A long drive shaft has to plug into the hollow input of a wrist reducer. I need the piece between them, 1,000 a year.

Datum is the input's outer end; plus is toward the long shaft.
- The input's bore is 40 mm and runs to -54. Its keyway is 3.3 mm deep and takes a 12 × 6 × 18 key.
- The long shaft has involute splines, module 0.7, 54 teeth, 25°, from 33 to 53. Its shoulder is at 63.
- A second shaft, ground to 25 mm from -62 to 28, runs through the middle at its own speed. A drawn-cup needle bearing, 25 × 32 × 20, goes between, and a 25 × 32 × 4 seal keeps the oil in at the reducer's end.
- A fixed 50 × 72 × 8 lip seal stands round our piece from 16 to 24.

It turns at 3,400 rpm and carries 14 N m at peak. The long shaft is pulled out for service; our piece stays in the reducer.

One sleeve does four jobs: hub, seal track, bearing housing and spline socket. It is 104 mm long, in 42CrMo4.

The inner 50 mm fit the reducer's bore and are bonded in, so the sleeve stays put when the shaft is pulled. A key carries the torque. Its seat is only 3 mm deep, which leaves 4 mm of wall over the 26 mm bore. A shoulder against the input's end sets the position.

Outside, the diameter steps up to 50 mm for the lip seal. That track is induction-hardened and ground, and a cone at the end leads the seal's lip on. The needle bearing sits from 4 to 24 mm, inside the seal's track. Its bore is ground to N6 to hold the thin cup.

The splines run to the outer end, at 54 mm. They are slotted into a 41 mm relief, which gives the tool room to run out.

The model, in build123d:

```python
"""A4 input sleeve. The brief's datum, the input's outer end, lies at z = 122; z runs toward the long shaft."""

import math
from collections import namedtuple
from build123d import *

UP = (0, 0, 1)
LEAD_IN = 0.8
SLIP = 0.04
CUP_FIT = 0.018
TRACK_FIT = 0.02
PITCH = {3: 0.5, 4: 0.7, 5: 0.8, 6: 1, 8: 1.25, 10: 1.5, 12: 1.75, 16: 2, 20: 2.5, 24: 3}
Holes = namedtuple("Holes", "name face spots d depth kind over pitch", defaults=("drill", 0, None))
Seat = namedtuple("Seat", "name face d height cored fit", defaults=(0, False))
PAD_CORNER = 25
Side = namedtuple("Side", "name face length height d")


def polar(r, angle, centre=(0, 0)):
    return centre[0] + r * math.cos(math.radians(angle)), centre[1] + r * math.sin(math.radians(angle))


def ring(pcd, count, start=0):
    return tuple(polar(pcd / 2, start + 360 * k / count) for k in range(count))


def outline(points, plane=Plane.XY):
    """A polygon; a third number rounds that corner."""
    with BuildSketch(plane) as sketch:
        with BuildLine():
            Polyline(*[p[:2] for p in points], close=True)
        make_face()
        for x, y, radius in (p for p in points if len(p) == 3):
            fillet(sketch.vertices().sort_by_distance((x, y, 0))[0], radius)
    return sketch.sketch


def oblong(length, width, corner, plane=Plane.XY):
    with BuildSketch(plane) as sketch:
        RectangleRounded(length, width, corner)
    return sketch.sketch


def stadium(length, width, plane):
    """length: between the centres of its ends."""
    with BuildSketch(plane) as sketch:
        SlotCenterToCenter(length, width)
    return sketch.sketch


def turned(profile, plane=Plane.XY, mode=Mode.ADD):
    """Revolves a profile of (r, z) about the plane's normal."""
    half = Plane(plane.origin, x_dir=plane.x_dir, z_dir=-plane.y_dir)
    return revolve(outline(profile, half), Axis(plane.origin, plane.z_dir), mode=mode)


def raised(sketch, way, height, draft=0, mode=Mode.ADD):
    """Extrudes a sketch along way; with draft it narrows as it rises."""
    face = sketch.face()
    return extrude(face if face.normal_at().dot(Vector(way)) > 0 else -face, height, taper=draft, mode=mode)


def hole_profile(holes):
    r, top, depth = holes.d / 2, holes.over, holes.depth
    point = math.tan(math.radians(20 if holes.d < 30 else 31))  # carbide drills have a point of 140 degrees, the large twist drills one of 118
    if holes.kind == "flat":
        return [(0, top), (r, top), (r, -depth), (0, -depth)]
    if holes.kind == "drill" or holes.kind == "jig ream" and holes.d < 30:
        return [(0, top), (r, top), (r, -depth), (0, -depth - r * point)]
    core, deep = pilot_hole(holes)
    if holes.kind == "jig ream":
        return [(0, top), (r, top), (r, -depth), (core / 2, -depth), (0, -depth - core / 2 * point)]
    return [(0, top), (r, top), (r, -depth), (core / 2, -depth), (core / 2, -deep), (0, -deep - core / 2 * point)]


def pilot_hole(holes):
    """Size and depth of the drill that goes before a tap or reamer."""
    if holes.kind in ("ream", "jig ream"):
        return round(holes.d - (0.2 if holes.d <= 13 else 0.5), 1), holes.depth + 1
    pitch = holes.pitch or PITCH[holes.d]
    return round(holes.d - pitch + 0.01, 1), holes.depth + 2 * pitch


def machine(*features):
    """Cuts holes, seats, sides and pads out of the part that is being built."""
    for f in features:
        if isinstance(f, Holes):
            tool = turned(hole_profile(f), mode=Mode.PRIVATE)
            with Locations(f.face), Locations(*f.spots):
                add(tool, mode=Mode.SUBTRACT)
        elif isinstance(f, Seat):
            r = f.d / 2
            mouth = [(r, f.height - LEAD_IN), (r + LEAD_IN, f.height)] if f.fit else [(r, f.height)]
            turned([(0, 0), (r, 0), *mouth, (0, f.height)], f.face, Mode.SUBTRACT)
        elif isinstance(f, Side):
            raised(stadium(f.length, f.d, Plane(f.face.offset(f.d / 2).origin, x_dir=f.face.x_dir, z_dir=f.face.y_dir)), f.face.y_dir, f.height, mode=Mode.SUBTRACT)
        else:
            raised(oblong(f.length, f.width, PAD_CORNER, f.face), f.face.z_dir, f.height, mode=Mode.SUBTRACT)


Reducer = namedtuple("Reducer", "od flange body pilot pilot_depth tail tail_depth carrier out screw case_holes out_screw out_holes spigot shaft")
INPUT_D = 50
WRIST = Reducer(182, 18, 148, 146, 10, 138, 30, 128, 32, 8, ring(164, 16, 11.25), 10, ring(100, 12, 15), 80, 58)
Bearing = namedtuple("Bearing", "bore od width")
TUBE_NEEDLES = Bearing(25, 32, 20)
GAP_SEALS = {12: Bearing(12, 19, 3), 16: Bearing(16, 22, 3), 25: Bearing(25, 32, 4)}  # between concentric shafts
FORK_REAR = -342
APEX_5 = -245
Turned = namedtuple("Turned", "outside inside grooves inner_grooves", defaults=((), (), ()))
Key = namedtuple("Key", "width height length seat way")
KEYS = {15: Key(5, 5, 16, 3, 2.3), 25: Key(8, 5, 16, 3.1, 2.7), 40: Key(12, 6, 18, 3.9, 3.3), 50: Key(12, 6, 18, 3.9, 3.3)}
Keyseat = namedtuple("Keyseat", "d z depth")


def keyseat(d, z, bore=0, left=1):
    """left: what stays of a tube's wall."""
    return Keyseat(d, z, min(KEYS[d].seat, (d - bore) / 2 - left))


def steps(*runs, edge=0.5):
    """A stepped outline from (diameter, from, to), chamfered at both ends; a gap between two runs is a taper, and a negative edge opens a bore."""
    points = [p for d, low, high in runs for p in ((d, low), (d, high))]
    (d0, z0), (d1, z1), e = points[0], points[-1], abs(edge)
    return [(d0 - 2 * edge, z0), (d0, z0 + e), *points[1:-1], (d1, z1 - e), (d1 - 2 * edge, z1)]


def turn(shape):
    """Revolves a turned piece into the part that is being built."""
    inside = shape.inside or [(0, shape.outside[0][1]), (0, shape.outside[-1][1])]
    turned([(d / 2, z) for d, z in [*shape.outside, *inside[::-1]]])
    for d, low, high in shape.grooves:
        turned([(d / 2, low), (d / 2 + 20, low), (d / 2 + 20, high), (d / 2, high)], mode=Mode.SUBTRACT)
    for d, low, high in shape.inner_grooves:
        turned([(0, low), (d / 2, low), (d / 2, high), (0, high)], mode=Mode.SUBTRACT)


PRESSURE_ANGLE = 20


def flank_angle(r, pitch_r, thickness, pressure=PRESSURE_ANGLE):
    """Half the angle, in radians, that an involute tooth takes at radius r."""
    base = pitch_r * math.cos(math.radians(pressure))
    roll = [math.acos(base / max(v, base)) for v in (pitch_r, r)]
    return thickness / (2 * pitch_r) + math.tan(roll[0]) - roll[0] - math.tan(roll[1]) + roll[1]


def flanks(teeth, pitch_r, radii, thickness, pressure):
    """Points along each flank of a wheel, anticlockwise."""
    halves = [math.degrees(flank_angle(r, pitch_r, thickness, pressure)) for r in radii]
    return [[polar(r, 360 * k / teeth + side * half) for r, half in zip(radii, halves)][::-side] for k in range(teeth) for side in (-1, 1)]


def toothed(runs, plane=Plane.XY):
    with BuildSketch(plane) as sketch:
        with BuildLine():
            for run, after in zip(runs, [*runs[1:], runs[0]]):
                (ThreePointArc if len(run) == 3 else Spline)(*run)
                Line(run[-1], after[0])
        make_face()
    return sketch.sketch


Splines = namedtuple("Splines", "module teeth length relief")
A4_SPLINES = Splines(0.7, 54, 20, 10)
SPLINE_ANGLE, SPLINE_PLAY = 25, 0.03
SHAFT_RISES, HUB_RISES = (-1.25, -0.1, 1), (-0.75, 0.2, 1.2)  # a flank's foot, middle and top, in modules above the pitch circle


def spline_d(size, rise):
    return round(size.module * (size.teeth + 2 * rise), 3)


def spline_flanks(size, rises, play=0):
    return flanks(size.teeth, spline_d(size, 0) / 2, [spline_d(size, rise) / 2 for rise in rises], math.pi * size.module / 2 - play, SPLINE_ANGLE)


def spline_span(end):
    return sorted((end.tip, end.tip - end.way * end.size.length))


def lathe_part(shape, *features, keyseats=(), splined=(), socket=None):
    """socket: the size of a splined bore, and from where to where it runs."""
    with BuildPart() as part:
        turn(shape)
        machine(*features)
        for seat in keyseats:
            with BuildSketch(Plane.YZ.offset(seat.d / 2 - seat.depth)), Locations((0, seat.z)):
                SlotOverall(KEYS[seat.d].length, KEYS[seat.d].width, rotation=90)
            extrude(amount=KEYS[seat.d].height, mode=Mode.SUBTRACT)
        for end in splined:
            with BuildSketch(Plane.XY.offset(spline_span(end)[0])):
                Circle(spline_d(end.size, 0))
                add(toothed(spline_flanks(end.size, SHAFT_RISES, SPLINE_PLAY)), mode=Mode.SUBTRACT)
            extrude(amount=end.size.length, mode=Mode.SUBTRACT)
        if socket:
            size, low, high = socket
            raised(toothed(spline_flanks(size, HUB_RISES), Plane.XY.offset(low)), UP, high - low, mode=Mode.SUBTRACT)
    return part.part


SHAFT_D = 25
INPUT_END = WRIST.out - 7  # where a wrist reducer's hollow input ends
SLEEVE_D = 40
SLEEVE_START, SLEEVE_HEAD, SLEEVE_END = 72, APEX_5 - FORK_REAR + INPUT_END, 176
TUBE_SEAL_Z, TUBE_NEEDLES_Z = SLEEVE_START + 5, SLEEVE_HEAD + 4
SLEEVE_FLOOR = TUBE_NEEDLES_Z + TUBE_NEEDLES.width + 1
A4_SLEEVE = Turned([*steps((SLEEVE_D - SLIP, SLEEVE_START, SLEEVE_HEAD), (INPUT_D - TRACK_FIT, SLEEVE_HEAD, SLEEVE_END - 4))[:-1], (INPUT_D - 4, SLEEVE_END)],
                   steps((GAP_SEALS[SHAFT_D].od, SLEEVE_START, TUBE_SEAL_Z), (SHAFT_D + 1, TUBE_SEAL_Z, TUBE_NEEDLES_Z), (TUBE_NEEDLES.od - CUP_FIT, TUBE_NEEDLES_Z, SLEEVE_FLOOR),
                         (spline_d(A4_SPLINES, HUB_RISES[0]), SLEEVE_FLOOR, SLEEVE_END), edge=-1.5), (), [(SLEEVE_D + 1, SLEEVE_FLOOR, SLEEVE_FLOOR + 6)])
SLEEVE_KEY, SLEEVE_SOCKET = keyseat(SLEEVE_D, SLEEVE_START + 25, TUBE_NEEDLES.od), (A4_SPLINES, SLEEVE_FLOOR + 3, SLEEVE_END)

result = lathe_part(A4_SLEEVE, keyseats=[SLEEVE_KEY], socket=SLEEVE_SOCKET)
```
